This door keeps a 5.5 g lithium pouch in the belly of a toy quadcopter through hard landings. Datum: the box's foot plane, z up, tail toward +y, in mm.

- The opening is 17.4 wide, from y -11.3 to 13.4.
- Below z 0.95 both end walls are cut away to let the door's ends out, 6.0 wide at the front and 7.7 at the rear. Above that, the front wall is thickened inward to y -10.15 over the middle 8.4, which leaves 1.2 behind the channel.
- At the front, a channel 6.0 wide and 1.15 deep runs up the outside of the wall (face at y -12.5) to a window 4.0 wide with its sill at z 3.05.
- At the rear (face at y 14.6) is a window 4.0 wide with its sill at z 7.95. A plug passes above z 10.6.
- The box's roof is at z 9.45. The 7.8 pouch and its 1.0 foam must be held lightly squeezed.
- The customer opens it with a fingernail and can't lose any small piece.
- The tool should have no slides.

One end can be stiff if the other springs. The front has a short clasp, 5.7 mm wide, whose hook enters the front window. The door goes in at a slant, hooks there and swings up until the rear latch clicks.

That latch is a tall leaf outside the rear wall, 7.4 mm wide and about 1.2 mm thick. It reaches z 9.5, just below the plug, because a longer leaf bends more easily. Its hook catches by about 0.45 mm. The top is bevelled for a nail, and I estimate 1.4 N to draw it back, still to be tested.

The plate is 0.95 mm thick and flush with the foot. That leaves 0.7 mm for the 1 mm foam, a light squeeze.

Both hooks are undercuts. A slot through the door below each one lets a blade of the mould reach its underside, so no slide is needed. Everything is one ABS moulding, so there is no separate catch or screw to lose.

CAD program (FreeCAD, mm):

```python
"""Battery door. Its stiff clasp hooks into the box's front; it then swings up until the tall latch at its rear clicks.

Here z is measured from the aircraft's seam, 13.7 above the box's foot; x and y are as in the brief.
"""

import math
import FreeCAD as App
import Part
from FreeCAD import Vector

BOX_X = 9.9
BOX_Y = (-12.5, 14.6)
BOX_FOOT = -13.7
BOX_WALL = 1.2
BOX_DOOR_T = 0.95
BOX_FLOOR = BOX_FOOT + BOX_DOOR_T
HOOK_W, HOOK_Z, HOOK, HOOK_WINDOW, CLASP_W, CLASP_T = 2.2, -10.6, 0.4, 1.1, 5.7, 1.15
CLASP_Y = BOX_Y[0] + CLASP_T - 0.05
CLASP_GAP = 1.4
SNAP_W, SNAP_T, SNAP_Y, SNAP_Z, SNAP_TOP = 7.4, (1.25, 1.15), BOX_Y[1] + 0.2, -5.7, -4.2  # the door's rear latch: a nail draws it back with 1.4 N, at 0.7% strain


def tan(degrees):
    return math.tan(math.radians(degrees))


def slab(xs, ys, z0, z1, draft=0.0):
    """A block between xs and ys at z0, narrowing by the draft toward z1."""
    (x0, x1), (y0, y1), k = sorted(xs), sorted(ys), abs(z1 - z0) * tan(draft)
    if not draft:
        return Part.makeBox(x1 - x0, y1 - y0, abs(z1 - z0), Vector(x0, y0, min(z0, z1)))
    rings = []
    for e, z in ((0, z0), (k, z1)):
        corners = [Vector(x0 + e, y0 + e, z), Vector(x1 - e, y0 + e, z), Vector(x1 - e, y1 - e, z), Vector(x0 + e, y1 - e, z)]
        rings.append(Part.makePolygon(corners + corners[:1]))
    return Part.makeLoft(rings, True, True)


def span(width, middle=0.0):
    return middle - width / 2, middle + width / 2


def across(points, xs):
    """The profile (y, z) extruded from xs[0] to xs[1]."""
    corners = [Vector(xs[0], y, z) for y, z in points]
    return Part.Face(Part.makePolygon(corners + corners[:1])).extrude(Vector(xs[1] - xs[0], 0, 0))


def hook_windows():
    """Let the mould reach under the door's two hooks."""
    return [slab(span(HOOK_W + 0.2), (CLASP_Y, CLASP_Y + HOOK_WINDOW), BOX_FOOT - 1, HOOK_Z),
            slab(span(HOOK_W + 0.2), (SNAP_Y - HOOK_WINDOW, SNAP_Y + SNAP_T[0] + 0.5), SNAP_Z, BOX_FOOT - 1, -0.6)]


def front(points):
    return [(CLASP_Y - u, z) for u, z in points]


def rear(points):
    return [(SNAP_Y + u, z) for u, z in points]


(y0, y1), top, (root, tip) = BOX_Y, BOX_FLOOR, SNAP_T
plate = slab(span(2 * (BOX_X - BOX_WALL) - 0.1), (y0 + BOX_WALL + CLASP_GAP, y1 - BOX_WALL - 0.05), BOX_FOOT, top)
clasp = across(front([(-2.5, BOX_FOOT), (CLASP_T, BOX_FOOT), (CLASP_T, HOOK_Z), (0, HOOK_Z), (0, top), (-2.5, top)]), span(CLASP_W))
clasp_hook = across(front([(CLASP_T - 0.25, HOOK_Z), (CLASP_T - 0.35, HOOK_Z + 1.2), (0, HOOK_Z + 1.2), (-HOOK - 0.1, HOOK_Z + 0.4), (-HOOK - 0.1, HOOK_Z)]), span(HOOK_W))
# the latch, bevelled at the top for a nail
leaf = rear([(-2.5, BOX_FOOT), (root + 0.02, BOX_FOOT), (tip + 0.07, SNAP_TOP), (0.35, SNAP_TOP), (0.07, SNAP_TOP - 0.3), (0, top), (-2.5, top)])
latch = across(leaf, span(SNAP_W + 1)).common(slab(span(SNAP_W), (y1 - 4, y1 + 4), BOX_FOOT, 0, 0.6))
latch_hook = across(rear([(0.5, SNAP_Z), (0.5, SNAP_TOP - 0.3), (0.07, SNAP_TOP - 0.3), (-HOOK - 0.25, SNAP_Z + 0.2), (-HOOK - 0.25, SNAP_Z)]), span(HOOK_W))

door = plate
for piece in (clasp, clasp_hook, latch, latch_hook):
    door = door.fuse(piece).removeSplitter()
for window in hook_windows():
    door = door.cut(window)

result = door.removeSplitter()
Part.show(result)
```
